- Holds the bearing at the free end of a vacuum robot's brush roller, and keeps hair away from it. The customer pulls it off the roller to clean.
- Datum: the roller's axis and the inner face of the chamber's end wall; z outward.
- End wall: 2 mm thick, with a notch 13.1 mm wide that is open downward. A separate guard closes it from below.
- Bearing: 9 mm outside, 4 mm wide, from z = 0 to 4. Its 4 mm bore sits on the roller's ABS stub, drawn 4.03 mm across and 3.6 mm long; it comes off the stub with the cap.
- The roller's turning end face, 30 mm across, is at z = −2.5.
- Free space outside the wall: to z = 9.
- Bearing load: about 4 N at a jam.
- 100,000 a year.

A square block suits the notch: 13 mm across, it drops in with 0.1 mm of play and cannot turn with the bearing. It reaches 6 mm outward, through the wall and past it, which gives fingers something to pull.

They can pull it off only if the bearing slides on the stub, and as drawn it does not. At 4.03 mm the stub is 0.03 mm too big for the bearing's bore, which presses on it with 2200 MPa × 0.03 / 4 / (1 − 0.37) = 26 MPa; over 45 mm² and at a friction of 0.2 that holds with about 230 N, and with over 100 N even when the plastic has relaxed by half. The roller's designer is therefore asked for a stub of 3.97 mm, +0/−0.05 mm, which slides even in a bore at its lower limit of 3.992 mm; the cap fits it without a change. In the machine the disc behind the end wall keeps the cap in place; once the roller is out, the cap can slip off by itself.

Hair travels along the roller to its end. A disc 22 mm across and 1.4 mm thick therefore stands inside the chamber and covers the notch. It is 0.2 mm off the wall and 0.9 mm off the turning face.

The bearing seat is 9.04 mm, a sliding fit for the bond, with a 4° lead-in from the roller's side. Behind the seat a 7 mm relief keeps the inner ring free, and 1.4 mm of wall closes the outer end against dust. Beside the bearing the walls are 2 mm.

With 4 N on it, plain ABS is enough. It is injection moulded and parted at the disc, with all recesses open to one side.

CAD program (FreeCAD, mm):

```python
"""Roller cap. Holds the idle bearing in the frame's notch, and shields it from hair; z runs outward from the chamber's end."""

import FreeCAD as App
import Part
from FreeCAD import Vector
from math import radians, tan

DRAFT = 0.6
PLAY = 0.2
IDLE_SHIELD_D = 22
IDLE_BEARING = (4, 9, 4, 5.6)
IDLE_CAP_W = 13


def outline(width, r, z):
    """A closed square wire about the z axis, with rounded corners."""
    c = width / 2 - r
    corners = [(c, c), (-c, c), (-c, -c), (c, -c)]
    arcs = [
        Part.makeCircle(r, Vector(x, y, z), Vector(0, 0, 1), 90 * i, 90 * (i + 1))
        for i, (x, y) in enumerate(corners)
    ]
    edges = []
    for arc, following in zip(arcs, arcs[1:] + arcs[:1]):
        edges.append(arc)
        edges.append(Part.makeLine(arc.valueAt(arc.LastParameter), following.valueAt(following.FirstParameter)))
    return Part.Wire(edges)


def block(width, start, end, r, lean=DRAFT):
    """A rounded square block from start to end; its sides lean in by lean degrees."""
    inset = abs(end - start) * tan(radians(lean))
    return Part.makeLoft([outline(width, r, start), outline(width - 2 * inset, r - inset, end)], True, True)


def peg(d, start, end, lean=DRAFT):
    tip = d / 2 - abs(end - start) * tan(radians(lean))
    way = Vector(0, 0, 1 if end > start else -1)
    return Part.makeCone(d / 2, tip, abs(end - start), Vector(0, 0, start), way)


def bore(d, start, end):
    return Part.makeCylinder(d / 2, end - start, Vector(0, 0, start))


part = bore(IDLE_SHIELD_D, -1.6, -PLAY).fuse(block(IDLE_CAP_W, -PLAY, 6, r=2.5)).removeSplitter()
for tool in (
    peg(IDLE_BEARING[1] + 0.04, 1.2, -1.6, -4),
    bore(IDLE_BEARING[1] + 0.04, 1.2, IDLE_BEARING[2]),
    peg(IDLE_BEARING[1] - 2, IDLE_BEARING[2], IDLE_BEARING[2] + 0.6, 10),
):
    part = part.cut(tool)

result = part.removeSplitter()
Part.show(result)
```
